The electronics box on top of a drone needs its two side walls. Floor and roof are 2 mm plates, 46 mm apart, held by posts that carry all the weight above. The walls only keep out spray and fingers, and support a 14 g unit taped to one of them.

Both plates have slots for the wall, 16 mm long and 2.2 mm wide, centred 22 mm either side of the wall's middle. The box is 114 mm long outside, and the end walls fit between the side walls. Nothing may stand proud of the plates' far faces, as other parts lie there.

A compass lead with its plug, 10 x 4.5 mm, must pass at mid length, centred 6 mm above the floor. The box is opened for service, so the wall should come out without its own screws. Ten a year.

No screws and hardly any load: the wall can simply be trapped between floor and roof. I rout it from 2 mm G10 sheet, 114 x 45.8 mm, with two tabs on each long edge. It slides into the 2.2 mm slots with 0.2 mm of play, and lifts out once the roof is off. A wall just as high as the gap would hold the roof off its posts if it were routed 0.1 mm over. So I make it 0.2 mm lower than the gap: routed to ±0.1 mm, it stays 0.1 to 0.3 mm clear of the roof.

Each tab is 12 mm long in a 16 mm slot. A router leaves 1 mm radii in the corners beside a tab, and the longer slot gives them room, so the wall's edge lies flat on the plate. The tabs are 1.8 mm high and thus end 0.2 mm inside the 2 mm floor, and 0.4 mm inside the equally thick roof.

The compass plug passes through a round-ended opening of 14 x 6 mm, with 3 mm of wall left below it. I cut it in both walls, so that left and right are one piece and the second opening is free for other leads. Left open, both would let in spray: the second is empty, and the lead fills little of the first once its plug is through. So I cover each from outside with a 20 x 12 mm piece of tape, which grips 3 mm of wall all round and is slit where a lead passes. It is peeled off to draw the plug out, and a new piece goes on before the drone flies.

CAD program (CadQuery, mm):

```python
"""Side wall, drawn lying flat: y runs up from the floor, and z through the thickness."""

import cadquery as cq

PLATE_T = 2
BOX_SIZE = (134, 114, 46)
WALL_H = BOX_SIZE[2] - 0.2  # stays clear of the roof, which rests on its posts
TAB_L = 12
TAB_H = 1.8
SIDE_TAB = 22
WALL_PORT = (14, 6)
WALL_PORT_Z = 6
ROUTER_R = 1


def wall(length, tab):
    body = (
        cq.Workplane("XY")
        .box(length, WALL_H, PLATE_T, centered=(True, False, False))
        .pushPoints([(-tab, WALL_H / 2), (tab, WALL_H / 2)])
        .rect(TAB_L, WALL_H + 2 * TAB_H)
        .extrude(PLATE_T)
    )
    tab_roots = cq.selectors.BoxSelector(
        (-length / 2 + 1, -1, -1), (length / 2 - 1, WALL_H + 1, PLATE_T + 1)
    )
    return body.edges("|Z").edges(tab_roots).fillet(ROUTER_R)


port = (
    cq.Workplane("XY")
    .center(0, WALL_PORT_Z)
    .slot2D(*WALL_PORT)  # passes the compass's plug, and is then taped over
    .extrude(PLATE_T)
)

result = wall(BOX_SIZE[1], SIDE_TAB).cut(port)
```
